Needed: 4,000 pick-ups a year for an electromagnetic flow meter. Each touches the liquid at the side of a plastic measuring tube and passes on a signal of only 0.15 mV for each m/s of the liquid's speed there.

Datum: the flat end of the tube's boss, 9 mm across.
- Inward: a gland 5.4 mm across and 2 mm deep, then a 3.2 mm hole. The bore's wall is 3.8 mm from the datum. The gland holds an O-ring of 3 mm bore and 1.5 mm cord.
- Outward: an insulating retainer with a 2.2 mm hole fills the space from 1.0 to 4.5 mm and takes the thrust.
- A fine screened lead joins on beyond the retainer.
- Test pressure of 24 bar, which gives 55 N outward.
- Water and glycol, -10 to 70 °C.

Water and glycol call for a steel that stays passive, and a signal this small needs a clean, even surface. I use 316L, turned from bar in one piece and electropolished.

The stem is 3 mm across, which squeezes the 1.5 mm cord into a 1.2 mm gap, or 20 %. It is 3.8 mm long, so its tip ends level with the bore's wall and hardly stirs the flow. A 0.3 mm chamfer leads it through the ring.

A collar 7 mm across and 1 mm thick covers the 5.4 mm gland, so the ring cannot creep out. It rests on the boss, which sets the depth, and spreads the 55 N on the retainer behind it.

The 2 mm tail passes the retainer's hole with 0.1 mm all round. It ends 6.5 mm from the datum and leaves 2 mm bare for welding the lead.

CAD program (FreeCAD, mm):

```python
"""Electrode."""

import FreeCAD as App
import Part
from FreeCAD import Vector

ELECTRODE_D, ELECTRODE_L, HEAD_D, HEAD_T, TAIL_D, TAIL_L = 3, 3.8, 7, 1, 2, 5.5

electrode = Part.makeCylinder(ELECTRODE_D / 2, ELECTRODE_L, Vector(0, 0, -ELECTRODE_L))
bottom_edge = min(electrode.Edges, key=lambda e: e.CenterOfMass.z)
electrode = electrode.makeChamfer(0.3, [bottom_edge])
head = Part.makeCylinder(HEAD_D / 2, HEAD_T)
tail = Part.makeCylinder(TAIL_D / 2, HEAD_T + TAIL_L)

result = electrode.multiFuse([head, tail]).removeSplitter()
Part.show(result)
```
